- The hub of the idler wheel at the front of a rubber track.
- It turns on two sealed 6204 bearings (20 × 47 × 14), one in each end, on a fixed axle. The bearings' outer faces are 40 to each side of the wheel's middle.
- The axle is 26 mm thick between the bearings.
- A steel disc, 12 thick with a 53.3 mm hole, is welded on exactly in the middle. It runs between the track's guide horns.
- Fork cheeks stand 47 to each side of the middle.
- Load: 3.2 kN radially, twice the drive's greatest pull.
- Mud and water; the bearings have their own seals.
- Yearly need: 400.

The hub holds two bearings in line and places a disc between them. I turn it from S235 tube, which welds well and saves drilling a solid bar.

It is 80 mm long, with a 14 mm deep seat for a bearing at each end. The seats are 0.016 mm under 47, a light press fit, because the outer rings turn with the load fixed in direction. Between them the bore is 42 mm, which leaves a 2.5 mm shoulder behind each outer ring and 8 mm round the axle.

Outside it is 53 mm. An 8 mm wide collar of 55 mm ends 6 mm from the middle, so the disc needs only to be pushed against it to stand central. The wall is 3 mm over the bearings and 5.5 mm under the disc, where the weld's heat goes in. The bearings' centres are 66 mm apart, and each takes half of the 3.2 kN. The welded wheel is powder-coated with its seats masked.

CAD program (build123d, mm):

```python
"""Idler hub."""

from build123d import *

LEAD = 0.5
PRESS = 0.016
WHEEL_T = 12
HUB_D = 55
HUB_BORE = 42
HUB_SEAT = 53
IDLER_L = 80
BEARING_6204 = (20, 47, 14)
IDLER_COLLAR = (-WHEEL_T / 2 - 8, -WHEEL_T / 2)


def corner_at(sketch, point):
    return sketch.vertices().sort_by_distance(tuple(Vector(point)))[0]


def half_section(*corners):
    """Half section of a turned piece: (r, z), or (r, z, chamfer)."""
    with BuildSketch(Plane.XZ) as section:
        Polygon(*[c[:2] for c in corners], align=None)
        for c in corners:
            if len(c) > 2:
                chamfer(corner_at(section, c[:2]), c[2])
    return section.sketch


length = IDLER_L
shoulder = IDLER_COLLAR

half, seat, deep, r, step = length / 2, (BEARING_6204[1] - PRESS) / 2, length / 2 - BEARING_6204[2], HUB_D / 2, HUB_SEAT / 2
low, high = shoulder
outside = [(step, -half, LEAD), (step, low), (r, low), (r, high), (step, high), (step, half, LEAD)]
inside = [(seat, half, LEAD), (seat, deep), (HUB_BORE / 2, deep), (HUB_BORE / 2, -deep), (seat, -deep), (seat, -half, LEAD)]
with BuildPart() as hub:
    revolve(half_section(*outside, *inside), Axis.Z)

result = hub.part
```
